A robot's front flipper has its own narrow track. The bought timing belt inside it is smooth on its back and needs something that grips stair edges and wet rubble.

- Belt: 20 mm wide, 800 mm long at its cords, on two equal pulleys 190 mm apart. Its back runs at 67.8 mm radius.
- The pulleys' flanges stand 20.6 mm apart at the closer pair, and reach up to 70.5 mm radius. They must not touch flat ground.
- The main track beside it reaches 75.8 mm radius. On a flat floor the flipper must not lift it.
- Pull along the belt up to 359 N, load at the tip up to 368 N.
- It bends round the pulleys at 1.6 m/s.
- Twenty a year, with money for one simple tool.

The flanges and the main track leave a band from 70.5 to 75.8 mm radius for the ground contact. I put the crests at 75.0 mm: 4.5 mm above the flanges, and 0.8 mm short of the main track.

A solid layer that thick would be stiff round the pulleys. So the tread is a skin of only 1.2 mm with cross ribs 6 mm high. There are 32 of them, one every 25 mm along the belt, and the skin bends between them. Each tapers from 4.8 mm at the skin to 2.5 mm at the crest, which gives it a stout foot against the pull.

The tread is 20 mm wide, like the belt, and runs free between the flanges. It is compression moulded in rubber as a closed loop, which needs only a plain tool for so narrow a section: the tool opens across the belt, and the loop draws out along its ribs. It is then bonded to the belt's back.

CAD program (FreeCAD, mm):

```python
"""Front tread."""

import FreeCAD as App
import Part
from FreeCAD import Vector
from math import cos, degrees, pi, sin

FRONT = -1
REAR = 1
FLIPPER_LENGTH = {FRONT: 190, REAR: 245}
BELT_PITCH = 10
PULLEY_TEETH = 42
PITCH_R = PULLEY_TEETH * BELT_PITCH / (2 * pi)
BELT_BACK = 1.0  # outside the cords
TREAD_SKIN = 1.2
FLIPPER_BELT_W = 20
RIB_COUNT = {FRONT: 32, REAR: 36}
RIB_BASE, RIB_TOP, RIB_HEIGHT = 5, 2.5, 6


def on_belt(span, s, h=0):
    """The place s along the cords from the top of the first pulley and h outside them; its y points outward."""
    arc = pi * PITCH_R
    s %= 2 * (span + arc)
    if s < span:
        x, turn = s, 0
    elif s < span + arc:
        x, turn = span, (s - span) / PITCH_R
    elif s < 2 * span + arc:
        x, turn = 2 * span + arc - s, pi
    else:
        x, turn = 0, pi + (s - 2 * span - arc) / PITCH_R
    return App.Placement(
        Vector(x + (PITCH_R + h) * sin(turn), (PITCH_R + h) * cos(turn), 0),
        App.Rotation(Vector(0, 0, 1), -degrees(turn)),
    )


def belt_loop(span, h):
    r = PITCH_R + h
    loop = Part.Wire([
        Part.LineSegment(Vector(0, -r, 0), Vector(span, -r, 0)).toShape(),
        Part.Arc(Vector(span, -r, 0), Vector(span + r, 0, 0), Vector(span, r, 0)).toShape(),
        Part.LineSegment(Vector(span, r, 0), Vector(0, r, 0)).toShape(),
        Part.Arc(Vector(0, r, 0), Vector(-r, 0, 0), Vector(0, -r, 0)).toShape(),
    ])
    return Part.Face(loop).extrude(Vector(0, 0, FLIPPER_BELT_W))


def stations(span, count, start, phase=0):
    """Even steps along a belt."""
    return [start + (k + phase) * 2 * (span + pi * PITCH_R) / count for k in range(count)]


def lug_row(span, along, base, top, height):
    """The lugs all round a belt."""
    foot = BELT_BACK + TREAD_SKIN / 2
    high = BELT_BACK + TREAD_SKIN + height - foot
    section = Part.Face(Part.makePolygon([
        Vector(-base / 2, 0, 0),
        Vector(base / 2, 0, 0),
        Vector(top / 2, high, 0),
        Vector(-top / 2, high, 0),
        Vector(-base / 2, 0, 0),
    ]))
    lug = section.extrude(Vector(0, 0, FLIPPER_BELT_W))
    return [lug.transformed(on_belt(span, s, foot).toMatrix()) for s in along]


def tread_skin(span):
    return belt_loop(span, BELT_BACK + TREAD_SKIN).cut(belt_loop(span, BELT_BACK))


def rib_stations(end):
    return stations(FLIPPER_LENGTH[end], RIB_COUNT[end], FLIPPER_LENGTH[end] + pi * PITCH_R / 2, 0.5)


def flipper_ribs(end):
    return lug_row(FLIPPER_LENGTH[end], rib_stations(end), RIB_BASE, RIB_TOP, RIB_HEIGHT)


end = FRONT

tread = tread_skin(FLIPPER_LENGTH[end]).multiFuse(flipper_ribs(end)).removeSplitter()

result = tread
Part.show(result)
```
